This door closes the upper front of a mains-powered bench instrument and hides a 75 W lamp. In mm: x runs back from the housing seam, y left from the middle as seen from the front, z up from the bench.

- Cover z = 177.5 to 490, 340 wide, in front of a bezel face at x = -16.
- Continue the bow of the drawer front below: radius 550, foremost at x = -72.
- A plate 128 wide, its rear edge at x = -57, must lift straight up by 50 from z = 169.
- Carry a steel liner, front face at x = -26.7, with holes at y = ±140, z = 292 and 385.
- Swing 90° about x = 13, y = 157, clear of the bezel.
- Admit air to the liner's openings at z = 400 to 440.
- Let a screwdriver in from the right at x = -34.5, z = 310.
- Withstand wiping with 70% ethanol.
- 1,200 a year.

A plain bowed front would overhang the plate by 15 mm, so an arched scoop sets the lower edge back to x = -37. The plate then clears it by 20 mm in the middle and 14 mm at its corners.

At 1,200 a year, this double-curved shell suits injection moulding. PC-ABS V0 is flame-retardant, which suits a cover near a lamp. Walls are about 3 mm, and the sides have 1° of draft.

Eight air slots run round both sides but open towards the front, so the main mould halves form them. Five ribs behind tie the narrow bars between slots together. Only the 4 mm screwdriver hole lies across the mould's pull and needs a side core.

Four cored bosses take the liner's screws from behind, so no heads show. Near the hinge, the lower rim is cut back 2 mm over 23 mm. At full depth it would strike the bezel's face as the door swings.

The part in CadQuery (millimetres):

```python
"""Door."""

from functools import cache
from math import radians, tan
import cadquery as cq

WIDTH, TOP, BOTTOM, CORNER = 340, 490, 12, 16
NOSE, BOW_R, EDGE_R = 72, 550, 2.5
BROW_Z, BROW_BACK, CHIN_Z, CHIN_BACK, CHIN_RISE = 455, 19, 100, 21, 7
WALL, DRAFT, FINE_DRAFT = 3, 1, 0.6
DOOR_X = -17.5
GAP = 1
BAND_Z = 154
BAND_H = 45
SCOOP_X, SCOOP_R, SCOOP_TOP = -37, 310, 371
VENTS, VENT_PITCH, VENT_H, RIB_PITCH, RIB_W = 8, 5.8, 2.3, 62, 4
DOOR_VENT_X = -32
DOOR_VENT_Z = 423
KEYHOLE_X, KEYHOLE_Z, KEYHOLE_D = -34.5, 310, 4
LINER_X = -26.7
HINGE_Y = 157
MID_Z = (TOP + BOTTOM) / 2
DOOR_Z = BAND_Z + BAND_H / 2 + GAP
RIM_RELIEF = (DOOR_X - 2, DOOR_X, HINGE_Y - 14, HINGE_Y + 9, DOOR_Z - GAP, DOOR_Z + WALL + GAP)
LINER_SCREWS = [(LINER_X, s * 140, z) for s in (-1, 1) for z in (292, 385)]


@cache
def skin(inset):
    """The bowed front with its brow and chin, or the same so far inside."""
    outlines = []
    for depth in (0, NOSE + 1):
        side, chin = inset + depth * tan(radians(DRAFT)), inset + depth * tan(radians(CHIN_RISE))
        outlines.append(
            cq.Workplane("YZ", origin=(-depth, 0, MID_Z + (chin - side) / 2))
            .rect(WIDTH - 2 * side, TOP - BOTTOM - side - chin)
            .val()
        )
    body = cq.Workplane(obj=cq.Solid.makeLoft(outlines, True))
    body = body.edges("not (<X or >X)").fillet(CORNER - inset)

    r = BOW_R - inset
    bow = (
        cq.Workplane("YZ", origin=(BOW_R - NOSE, 0, 0))
        .polyline([(0, BOTTOM), (r - CHIN_BACK, BOTTOM), (r, CHIN_Z), (r, BROW_Z), (r - BROW_BACK, TOP), (0, TOP)])
        .close()
        .revolve(180, (0, 0, 0), (0, 1, 0))
    )
    body = body.intersect(bow)
    if not inset:
        # the outline of the front, without the creases at chin and brow
        body = (
            body.edges()
            .filter(lambda e: e.BoundingBox().xmax < -1 and round(e.Center().z, 2) not in (CHIN_Z, BROW_Z))
            .fillet(EDGE_R)
        )
    return body


def door_body(inset):
    zone = (
        cq.Workplane(cq.Plane((DOOR_X, 0, DOOR_Z + inset + TOP / 2), (0, 1, 0), (-1, 0, 0)))
        .rect(2 * WIDTH, TOP)
        .extrude(NOSE + 1, taper=FINE_DRAFT)
    )
    # the arched scoop
    r, h = SCOOP_R - NOSE - SCOOP_X - 1, SCOOP_TOP + 3 - DOOR_Z
    scoop = (
        cq.Workplane("YZ", origin=(SCOOP_X - SCOOP_R, 0, 0))
        .moveTo(r + inset, DOOR_Z - h)
        .threePointArc((SCOOP_R + inset, DOOR_Z), (r + inset, DOOR_Z + h))
        .close()
        .revolve(180, (0, 0, 0), (0, -1, 0))
    )
    return skin(inset).intersect(zone).cut(scoop)


def grille(body, x, z):
    """Eight slots that wrap round the sides back to x, and five ribs behind them."""
    reach, slope = NOSE + 1 + x, tan(radians(FINE_DRAFT))
    middle = cq.Workplane("YZ", origin=(-NOSE - 1, 0, z))
    slots = (
        middle.rarray(1, VENT_PITCH, 1, VENTS)
        .rect(WIDTH + 10, VENT_H + 2 * reach * slope)
        .extrude(reach, taper=FINE_DRAFT)
    )
    ribs = (
        cq.Workplane("YZ", origin=(-NOSE - 1, 0, z))
        .rarray(RIB_PITCH, 1, 5, 1)
        .rect(RIB_W, (VENTS + 1) * VENT_PITCH)
        .extrude(NOSE, taper=FINE_DRAFT)
        .intersect(skin(WALL - 1))
        .cut(skin(WALL + 3))
    )
    return body.cut(slots).union(ribs)


def boss(screw, lead=0.8):
    """A boss for a 4.2 screw, from under the head to the skin, cored down to the wall."""
    slope = tan(radians(FINE_DRAFT))
    return (
        cq.Workplane("XY", origin=screw)
        .polyline([
            (0, 4.4 / 2),
            (0, 8 / 2),
            (-NOSE, 8 / 2 + NOSE * slope),
            (-NOSE, 3.5 / 2 - (NOSE - lead) * slope),
            (-lead, 3.5 / 2),
            (-lead, 4.4 / 2),
        ])
        .close()
        .revolve(360, (0, 0, 0), (1, 0, 0))
        .intersect(skin(WALL - 1))
    )


door = door_body(0).cut(door_body(WALL))
door = grille(door, DOOR_VENT_X, DOOR_VENT_Z)
for screw in LINER_SCREWS:
    door = door.union(boss(screw))

# the lower rim swings past the bezel's corner
x0, x1, y0, y1, z0, z1 = RIM_RELIEF
door = door.cut(cq.Workplane("XY", origin=(x0, y0, z0)).box(x1 - x0, y1 - y0, z1 - z0, centered=False))

keyhole = cq.Workplane("XZ", origin=(KEYHOLE_X, -WIDTH / 2, KEYHOLE_Z)).circle(KEYHOLE_D / 2).extrude(-7)
door = door.cut(keyhole)

result = door
```
